A servo reads its position from a sensor shaft, and this small coupling turns that shaft with the output gear, without play, through 190 degrees. Taking the shaft's axis as datum, the shaft is 2.8 mm across with one flat 0.7 mm from the axis; the gear's slot is 5.4 mm long in x and 4.06 mm wide in y, centred 0.35 mm off the axis on the side away from the flat, and 2.0 mm deep. The only load is the sensor's friction. The gear is lowered over the coupling blind, and may sit slightly off the shaft's axis along the slot. Twenty thousand a year, in light grease.

Zero play between moulded and metal parts can't come from close sizes alone, so the fit comes from ribs that crush. PA6 is soft enough for that and moulds in a simple two-plate tool.

The body is 4.4 x 3.9 x 1.8 mm. Two ribs on each long side make it 4.15 mm wide, 0.09 mm more than the slot. Inside, the hole clears the shaft, and three ribs, two on the flat and one opposite, squeeze it by 0.09 mm as well.

Along the slot the key has 1.0 mm of freedom, so a small offset in that direction doesn't force gear or shaft. Across the slot it has none, and the slot turns with the gear: a quarter turn on, the same offset lies across it and pushes the shaft sideways through the ribs. The two axes must therefore be held close, as the ribs are squeezed by only 0.045 mm a side, and a larger offset can crush them further and let play back in. The 0.35 mm offset lets it enter one way only, and leaves equal walls of 0.82 mm on the flat and the round side of the hole. Chamfers of 0.3 mm on the body and at both ends of the hole guide it in.

CAD program (build123d, mm):

```python
"""Sensor key."""

from build123d import *

KEY_L, KEY_W, KEY_H, KEY_R, KEY_CHAMFER, KEY_PLAY = 4.4, 3.9, 1.8, 1.2, 0.3, 0.16
KEY_Y = -0.35  # key and slot lie off the axis, so they go together one way only
KEY_RIB_R, KEY_RIB_PITCH, KEY_TIGHT = 0.25, 1.4, 0.09  # crush ribs take all play out of the feedback
POT_SHAFT_D = 2.8
POT_FLAT_Y = 0.7


def level(z):
    return Plane.XY.offset(z)


def blade(play=0.0, z=0.0):
    """The potentiometer shaft's end, with its one flat; at mid track the flat faces +y."""
    with BuildSketch(level(z)) as section:
        with Locations(Rot(Z=90)):
            Circle((POT_SHAFT_D + play) / 2)
        with Locations((0, POT_FLAT_Y + play / 2)):
            Rectangle(2 * POT_SHAFT_D, POT_SHAFT_D, align=(Align.CENTER, Align.MIN), mode=Mode.SUBTRACT)
    return section.sketch


def key_socket():
    """The hole for the potentiometer's shaft: two crush ribs on the flat, one across from them, and a lead-in at each end."""
    shaft, rib_out = blade(KEY_PLAY), KEY_RIB_R - KEY_TIGHT / 2
    with BuildPart() as socket:
        with BuildSketch():
            add(shaft)
            with Locations(*[(sx * KEY_RIB_PITCH / 2, POT_FLAT_Y + rib_out) for sx in (-1, 1)], (0, -POT_SHAFT_D / 2 - rib_out)):
                Circle(KEY_RIB_R, mode=Mode.SUBTRACT)
        extrude(amount=KEY_H)
        for end, inner in ((0, KEY_CHAMFER), (KEY_H, KEY_H - KEY_CHAMFER)):
            loft([blade(2 * KEY_CHAMFER, end), blade(-2 * KEY_TIGHT, inner)])
    return socket.part


socket, over_ribs = key_socket(), KEY_PLAY + KEY_TIGHT
with BuildPart() as key:
    with BuildSketch(), Locations((0, KEY_Y)):
        Rectangle(KEY_L + 0.02, KEY_W + over_ribs + 0.02)
    extrude(amount=KEY_H)
    chamfer(key.edges().filter_by(Plane.XY), KEY_CHAMFER)
    with BuildSketch(), Locations((0, KEY_Y)):
        RectangleRounded(KEY_L, KEY_W, KEY_R)
        with GridLocations(KEY_RIB_PITCH, KEY_W + over_ribs - 2 * KEY_RIB_R, 2, 2):
            Circle(KEY_RIB_R)
    extrude(amount=KEY_H, mode=Mode.INTERSECT)
    add(socket, mode=Mode.SUBTRACT)

result = key.part
```
